Please design the anticlockwise propeller, seen from above, for a 115 g drone with four rotors. Each rotor must lift 0.28 N in hover and up to 0.43 N at 5,900 rpm. The drive gives 4.3 mN·m continuously and 6 mN·m at peak.

The datum is the top of the seat on which it sits, on the rotor's axis. The seat is a 4.4 mm round with two flats 3.4 mm apart, and widens into a collar at z = −6.7. A 1.4 × 5 mm screw with a head of 2.65 × 1.15 mm holds the propeller from above and needs 4 mm of thread in the seat.

The nearest rotor axis is 133.5 mm away and carries the clockwise propeller, a mirror image of this one on the same seat. The motor housing reaches z = −13.5, and the body's cover, from 47 mm outward, z = −10. The arms fold with the propellers on: the neighbour's axis then stands 30 mm away, straight fore or aft, and the cover begins 15 mm outward. Both propellers are parked with their forward tips to the left, this one 49° and the neighbour 55° from the line across the craft. Blades will hit grass and fingers, and owners replace them at home. 400,000 a year.

A large, slow disc needs the least power for a given lift. At 119 mm across, 14.5 mm stays free to the neighbour's circle. Folded and parked, the two outlines pass only 0.4 mm apart seen from above, with about 2 mm between them in height, so the blades can't grow wider. Their lowest edge stays 4.5 mm above the cover.

Polypropylene bends and springs back where a stiffer plastic would chip, and moulding gives the twisted blades in one shot. Each blade is about 18 mm wide near the root and narrows to 9 mm at the tip. Its slope falls from 0.35 at 18 mm radius to about 0.27 at the tip, because the outer sections move faster. Measured upright, it thins along its thickest line from 1.15 mm to under 0.9 mm, with edges of 0.8 to 0.9 mm. Square to the sloping skin, the trailing edge near the root is thinnest, at 0.66 mm.

The 6.6 mm hub has a socket with two flats, which take the torque. A 1 mm floor rests on the seat, so the 5 mm screw keeps its 4 mm of thread. The head lies in a 2 mm deep recess, out of the way of fingers. The hub ends 0.2 mm above the collar, so only the floor is clamped.

The clockwise propeller fits the same seat. On the wrong rotor this one would push down and tip the drone over at take-off, so a letter B, 3 mm high and raised 0.2 mm, stands on top of each blade near the hub. Mirrored, it would still read B, so the clockwise propeller's designer is asked for an A in its place. The body's designer is asked for letters of the same size, a B on the front right and rear left arms and an A on the other two, or owners can't tell which rotors take this propeller.

CAD program (build123d, mm):

```python
"""Propeller B. Turns anticlockwise, seen from above.

z = 0 is on top of the hub, 3 mm above the top of the seat.
"""

from math import asin, atan2, cos, degrees, exp, radians, sin, tan, tanh
from build123d import *

DRAFT = 2.0                 # recess for the screw's head
RIB_DRAFT = 0.6             # outside of the hub
CLEAR_D = 1.7
CENTRE = ELBOW = [(0, 0)]
SEAT_D = 4.4
SEAT_FLATS = 3.4
HUB_D = 6.6
HUB_L = 9.5
HUB_RECESS_D = 4.0
HUB_RECESS = 2.0
HUB_FLOOR = 1.0
BLADE_PLAN = [(4, -5.4, 5), (18.3, -13.4, 3), (59.5, -4.2, 4), (59.5, 5.1, 3.5)]
BLADE = [(0, 0, 0.38, 0.014, 1.5, 0), (18, -0.5, 0.35, 0.014, 1.15, -1.5), (34, -0.75, 0.32, 0.016, 1.0, -0.7), (50, -1, 0.29, 0.02, 0.9, 0.3), (74, -1.35, 0.23, 0.02, 0.8, 0.5)]
BLADE_EDGE = 0.8
# The letter B on top of each blade: its outline, the upper of its two eyes, and its height over the skin
LETTER = [(9, -1.5, 0), (11, -1.5, 0.7), (11, -0.3, 0.4), (10.7, 0, 0), (11, 0.3, 0.4), (11, 1.5, 0.7), (9, 1.5, 0)]
LETTER_EYE = [(9.5, 0.25, 0), (10.5, 0.25, 0.2), (10.5, 1, 0.2), (9.5, 1, 0)]
LETTER_RISE = 0.2


def lean(height, angle=DRAFT):
    return abs(height) * tan(radians(angle))


def polar(r, angle, x=0.0, y=0.0):
    return x + r * cos(radians(angle)), y + r * sin(radians(angle))


def sketch(corners, z=0.0, inset=0.0):
    """A face at height z through corners (x, y, radius), drawn in by inset."""
    if sum(a[0] * b[1] - a[1] * b[0] for a, b in zip(corners, [*corners[1:], corners[0]])) < 0:
        corners = corners[::-1]
    points, bends, edges = [Vector(x, y, z) for x, y, _ in corners], [], []
    for k, (point, (_, _, r)) in enumerate(zip(points, corners)):
        a, b = (point - points[k - 1]).normalized(), (points[(k + 1) % len(points)] - point).normalized()
        turn = atan2(a.cross(b).Z, a.dot(b))
        point = point + Vector(-a.Y - b.Y, a.X + b.X) * (inset / (1 + a.dot(b)))
        r = r and max(r - inset if turn > 0 else r + inset, 0.2)
        run = r * tan(abs(turn) / 2)
        bends.append((point - a * run, point + (b - a).normalized() * (r / cos(turn / 2) - r), point + b * run))
    for (start, middle, end), following in zip(bends, [*bends[1:], bends[0]]):
        if (end - start).length > 1e-6:
            edges.append(Edge.make_three_point_arc(start, middle, end))
        if (following[0] - end).length > 1e-6:
            edges.append(Edge.make_line(end, following[0]))
    return Face(Wire(edges))


def stepped(corners, *levels, mode=Mode.ADD):
    """One outline lofted through levels (z, inset): a drafted wall with its bevels."""
    return loft([sketch(corners, z, inset) for z, inset in levels], ruled=True, mode=mode)


def pad(corners, z0, z1, draft=RIB_DRAFT, inset=0.0, mode=Mode.ADD):
    """An outline drawn from z0 to z1, narrowing toward z1."""
    if not draft:
        return extrude(sketch(corners, z0, inset), z1 - z0, dir=(0, 0, 1), mode=mode)
    return stepped(corners, (z0, inset), (z1, inset + lean(z1 - z0, draft)), mode=mode)


def turned(profile, at=((0, 0),), mode=Mode.ADD):
    """A profile of (radius, z) revolved about an upright axis, at each of the places (x, y)."""
    with Locations(*at):
        add(Solid.revolve(Face(Wire.make_polygon([(r, 0, z) for r, z in profile])), 360, Axis.Z), mode=mode)


def boss(at, d, root, tip, draft=RIB_DRAFT, mode=Mode.ADD):
    """Round bosses of diameter d at their tips."""
    turned([(0, root), (d / 2 + lean(tip - root, draft), root), (d / 2, tip), (0, tip)], at, mode)


def hole(at, d, mouth, bottom, draft=0.0):
    """Cored holes of diameter d at their bottoms."""
    boss(at, d, mouth, bottom, draft, Mode.SUBTRACT)


def keyed_sketch(z, grow):
    """The round with two flats that drives the propeller."""
    r, flat = SEAT_D / 2 + grow, SEAT_FLATS / 2 + grow
    a = degrees(asin(flat / r))
    at = lambda angle: (*polar(r, angle), z)
    return Face(Wire([Edge.make_three_point_arc(at(-a), at(0), at(a)), Edge.make_line(at(a), at(180 - a)),
                      Edge.make_three_point_arc(at(180 - a), at(180), at(180 + a)), Edge.make_line(at(180 + a), at(-a))]))


def blade_height(x, y, depth):
    """Height of the blade's top (depth 0), middle (0.5) or underside (1). The pitch fades out across the hub."""
    a, b = next((a, b) for a, b in zip(BLADE, BLADE[1:]) if abs(x) <= b[0])
    _, height, slope, camber, thick, ridge = [p + (q - p) * (abs(x) - a[0]) / (b[0] - a[0]) for p, q in zip(a, b)]
    across = y * tanh(x / 4)
    body = BLADE_EDGE + (thick - BLADE_EDGE) * exp(-((y - ridge * tanh(x / 4)) / 6.5) ** 2)
    return height + slope * across - camber * y ** 2 - depth * body


def blade_sheet(upper, lower=None, floor=None, half_width=15, reach=64):
    """The twisted sheet of both blades between two depths, or from one depth down to a floor."""
    sections = []
    for x in range(-reach, reach + 1, 4):
        ys = [half_width * k / 4 for k in range(-4, 5)]
        top = [Vector(x, y, blade_height(x, y, upper)) for y in ys]
        under = [Vector(x, y, floor if lower is None else blade_height(x, y, lower)) for y in ys[::-1]]
        curves = [Edge.make_spline(points, parameters=list(range(9))) for points in (top, under)]
        sections.append(Wire([curves[0], Edge.make_line(top[-1], under[0]), curves[1], Edge.make_line(under[-1], top[0])]))
    return Solid.make_loft(sections)


with BuildPart() as letter:     # it follows the blade's skin, and is rooted in the blade
    pad(LETTER, -3, 3, 0)
    for side in (1, -1):
        pad([(x, side * y, r) for x, y, r in LETTER_EYE], -3, 3, 0, mode=Mode.SUBTRACT)
    add(Pos(0, 0, LETTER_RISE) * blade_sheet(0, 1), mode=Mode.INTERSECT)

with BuildPart() as propeller:
    pad([*BLADE_PLAN, *[(-x, -y, r) for x, y, r in BLADE_PLAN]], -12, 4, 0)
    add(blade_sheet(0, 1), mode=Mode.INTERSECT)
    with BuildPart():
        boss(CENTRE, HUB_D, 1, -HUB_L)
        add(blade_sheet(0.4, floor=-14, half_width=6, reach=8), mode=Mode.INTERSECT)
    hole(CENTRE, HUB_RECESS_D, 2, -HUB_RECESS, DRAFT)
    hole(CENTRE, CLEAR_D, 0, -HUB_L)
    loft([keyed_sketch(-HUB_L, 0.3), keyed_sketch(0.3 - HUB_L, 0.09), keyed_sketch(-HUB_RECESS - HUB_FLOOR, 0.02)], ruled=True, mode=Mode.SUBTRACT)
    add([letter.part, Rot(0, 0, 180) * letter.part])

result = propeller.part
```
